- The axle carries the wheel that turns a crawler's track belt round. Wheel and axle rotate together.
- Positions count from the axle's middle.
- Wheel: a nylon hub pressed on between the bearings. It passes the belt's force on at 21.5 mm either side.
- Bearings: 5 mm bore, from 32 to 36 mm either side, held in the frame. The hub locates their inner rings from inside; outside, the axle must not wander.
- Belt force on the wheel: 120 N at rest, 204 N at rated pull, 310 N briefly at the motor's current limit.
- Sand and dust, dry, up to 60 °C.
- Make four a year.

Since the axle turns under a steady belt force, its bending reverses every revolution, and fatigue decides the material. Half the force acts 12.5 mm inside each bearing's centre. At rated pull that gives 102 × 12.5 / 12.3 = 104 MPa in a 5 mm shaft. Common 6061 aluminium lasts at about 95 MPa, so it fails here. Stainless 304 lasts at about 240 MPa, also covers the 158 MPa at the current limit, and does not rust.

The axle is plain 5 mm bar, 77 mm long, turned at both ends and ground centreless for the bearings. Its only grooves take a retaining clip at each end. They start 36.15 mm from the middle, outside the bearings, where there is no bending for a notch to spoil; 0.15 mm of float remains. Chamfers of 0.5 mm lead it into hub and bearings.

The model, in FreeCAD:

```python
"""Idler axle. Stainless steel, which lasts at 240 MPa: the belt bends it with 61 MPa standing, 104 at rated pull and 158 at the current limit."""

import FreeCAD as App
import Part
from FreeCAD import Vector

LEAD = 0.5  # lead-in chamfers
SMALL_BORE = 5
SMALL_FLANGE_W = 1
SMALL_CLIP = (4, 9, 0.7)
GROOVE_PLAY, END_FLOAT = 0.05, 0.15
FRAME_IN, PLATE_T = 29, 6  # from the track's middle to a side plate
FRAME_OUT = FRAME_IN + PLATE_T
ROLLER_GROOVE = FRAME_OUT + SMALL_FLANGE_W + END_FLOAT
AXLE_NOSE = 2.35  # an axle's end beyond the start of its groove
BOTH = (-1, 1)


def tube(inner, outer, start, length, way):
    base, direction = Vector(0, 0, start), Vector(0, 0, way)
    outside = Part.makeCylinder(outer, length, base, direction)
    return outside.cut(Part.makeCylinder(inner, length, base, direction))


def clip_groove(clip, start, way):
    groove, outside, thickness = clip
    return tube(groove / 2, outside / 2, start, thickness + GROOVE_PLAY, way)


ROLLER_AXLE_HALF = ROLLER_GROOVE + AXLE_NOSE

axle = Part.makeCylinder(SMALL_BORE / 2, 2 * ROLLER_AXLE_HALF, Vector(0, 0, -ROLLER_AXLE_HALF))  # seat for F695
axle = axle.makeChamfer(LEAD, [e for e in axle.Edges if isinstance(e.Curve, Part.Circle)])
for s in BOTH:
    axle = axle.cut(clip_groove(SMALL_CLIP, s * ROLLER_GROOVE, s))

result = axle
Part.show(result)
```
